Two of these sit opposite each other in a steel sleeve and lock a microphone in it. The datum is the sleeve's centre, with x pointing at the middle of your part.

The microphone is 54.6 mm across. It has a round-nosed pin on each side, 2 mm thick, sprung out to a radius of 29.2 mm at 2.5 N. It comes in from above and should lock by hand at mid-height, without rattling.

The sleeve is 0.76 mm thick and 35.2 high, with an inside radius of 29.3 mm at its tightest. Both rims have notches, 3.6 mm wide and 3 deep, centred 18.2 mm either side of x. The top rim has another on x, 5.6 wide and 2.2 deep. Your part must not come out of the sleeve. A hand may load each one with 15 N, up or down. We'll need 400,000 a year.

Fine grooves and a smooth slide for the pins suit injection moulding, in PC-ABS. The shell is 1.1 mm thick, with raised lands at a radius of 27.5 mm, 0.2 clear of the microphone.

A funnel at the top reaches a radius of 29.7 mm, so it catches the pin fully sprung and presses it in. The pin slides down a channel 2.2 mm wide and 0.9 deep onto a sill. A 15 degree twist takes it along a cross groove into a conical detent, and a stop bars the other way. The groove's walls carry weight and pull. A low dome near the foot stands 0.1 mm into the microphone's path, so the sleeve springs slightly and grips the body.

Four lugs pass through the sleeve's notches and are heat staked over its outside. They bear on the notch floors: 15 N on two lugs of 1.6 × 2.2 mm is about 2 MPa in shear. A key in the top notch centres the liner and backs the funnel.

CAD program (FreeCAD, mm):

```python
"""Liner. Takes the microphone's sprung pin: down the channel onto the sill, along the cross groove and into the conical detent,
out of which 0.4 N m lifts it; a stop bars the other way. Four lugs are staked over the sleeve."""

from math import cos, radians, sin

import FreeCAD as App
import Part
from FreeCAD import Vector

base_d = 100
sheet_t, sleeve_r, sleeve_h = 0.76, 29.8, 35.2
flat_w = 5
kink_angle = 6.5
notch_depth = 3
key_w = 5.6
key_depth = 2.2
flat_r = (sleeve_r - flat_w / 2 * sin(radians(kink_angle))) / cos(radians(kink_angle))
liner_r, liner_bore, land_r, liner_h, liner_angle = flat_r - sheet_t / 2, 28.2, 27.5, 34.4, 54
panel_w, ledge_h, ledge_z = 18, 2.5, 15
lens_w, lens_l, lens_depth = 11, 32, 0.3
channel_w, channel_depth, funnel_d, funnel_l, liner_lead = 2.2, 0.9, 4.4, 3.5, 1.8
sill_h, stop_w, stop_h = 1.5, 2, 4
twist, detent_d, detent_hole = 15, 2, 1
grip_r, grip_ball, grip_angle, grip_z = 27.2, 10, -42, -12
lug_y, lug_w, lug_h, stake_h, stake_lap = 18.1, 1.6, 2.2, 0.9, 0.7
lug_play = 0.2  # between each lug as moulded and the painted floor of its notch; staking fills it


def polar(r, degrees, z=0):
    return Vector(r * cos(radians(degrees)), r * sin(radians(degrees)), z)


def bar(y, z, width, height):
    """A rectangular prism along X, centred on (y, z)."""
    return Part.makeBox(base_d / 2, width, height, Vector(0, y - width / 2, z - height / 2))


def four_bars(y, z, width, height):
    """Such a prism in each quadrant."""
    return Part.makeCompound([bar(i * y, j * z, width, height) for i in (-1, 1) for j in (-1, 1)])


def shell(inner, outer):
    """A part of a tube about +X, as wide as a liner."""
    h = liner_h / 2
    outline = Part.makePolygon(
        [Vector(inner, 0, -h), Vector(outer, 0, -h), Vector(outer, 0, h), Vector(inner, 0, h), Vector(inner, 0, -h)]
    )
    tube = Part.Face(outline).revolve(Vector(0, 0, 0), Vector(0, 0, 1), 2 * liner_angle)
    return tube.rotated(Vector(0, 0, 0), Vector(0, 0, 1), -liner_angle)


def patch(prism, inner, outer):
    """What a prism along X covers of that shell."""
    return prism.common(shell(inner, outer))


staked = True

top, out, floor = liner_h / 2, sleeve_r + sheet_t / 2, land_r + channel_depth
detent, lug_z = polar(floor, twist), sleeve_h / 2 - notch_depth + lug_h / 2
lands = bar(0, 0, panel_w, liner_h).fuse(bar(0, ledge_z, base_d, ledge_h))
sill = bar(0, -(channel_w + sill_h) / 2, panel_w, sill_h).fuse(
    bar(-channel_w / 2 - stop_w / 2, -channel_w / 2 + stop_h / 2, stop_w, stop_h)
)
lens_bottom, lens_top = Vector(0, 0, -lens_l / 2), Vector(0, 0, lens_l / 2)
lens_outline = Part.Wire(
    [
        Part.Arc(lens_bottom, Vector(0, lens_w / 2, 0), lens_top).toShape(),
        Part.Arc(lens_top, Vector(0, -lens_w / 2, 0), lens_bottom).toShape(),
    ]
)
lens = Part.Face(lens_outline).extrude(Vector(base_d / 2, 0, 0))
groove_end = detent.y - 0.05
channel = bar(0, 0, channel_w, liner_h).multiFuse(
    [
        bar(groove_end / 2, 0, groove_end, channel_w),
        Part.makeCylinder(channel_w / 2, base_d / 2, Vector(0, groove_end, 0), Vector(1, 0, 0)),
    ]
)
key = bar(0, sleeve_h / 2 - key_depth / 2 + 0.1, key_w - 0.6, key_depth)
play = 0 if staked else lug_play
lugs = four_bars(lug_y, lug_z + play / 2, lug_w, lug_h - play)
heads = four_bars(lug_y, lug_z - stake_lap / 2, lug_w + stake_lap, lug_h + stake_lap)

liner = shell(liner_bore, liner_r)
liner = liner.fuse(patch(lands, land_r, liner_bore))
liner = liner.fuse(patch(key, liner_r, out)).removeSplitter()
liner = liner.cut(patch(lens.cut(sill), land_r - 1, land_r + lens_depth))
liner = liner.cut(patch(channel.cut(sill), land_r - 1, land_r + channel_depth))
liner = liner.cut(Part.makeCone(land_r - 0.05, liner_bore - 0.1, liner_lead, Vector(0, 0, top - liner_lead)))
# the funnel presses the pin back as it enters
funnel = Part.makeCone(funnel_d / 2, channel_depth - 0.2, funnel_l, Vector(land_r, 0, top), Vector(0, 0, -1))
liner = liner.cut(funnel)
detent_cone = Part.makeCone(
    detent_d / 2 + 0.05, detent_d / 2 - 0.6, 0.65, polar(floor - 0.05, twist), polar(1, twist)
)
liner = liner.cut(detent_cone)
liner = liner.cut(
    Part.makeCylinder(detent_hole / 2, base_d / 2, Vector(0, polar(floor + 0.5, twist).y, 0), Vector(1, 0, 0))
)
# the two liners' domes spring the sleeve 0.2 mm oval and grip the microphone with 8 N, so that it doesn't rock
dome = Part.makeSphere(grip_ball, polar(grip_r + grip_ball, grip_angle, grip_z))
liner = liner.fuse(patch(dome, grip_r - 1, liner_bore + 0.2))
if staked:
    liner = liner.fuse(patch(lugs, liner_r, out)).fuse(patch(heads, out, out + stake_h))
else:
    head_area, lug_area = (lug_w + stake_lap) * (lug_h + stake_lap), lug_w * (lug_h - play)
    liner = liner.fuse(patch(lugs, liner_r, out + stake_h * head_area / lug_area))

result = liner.removeSplitter()
Part.show(result)
```
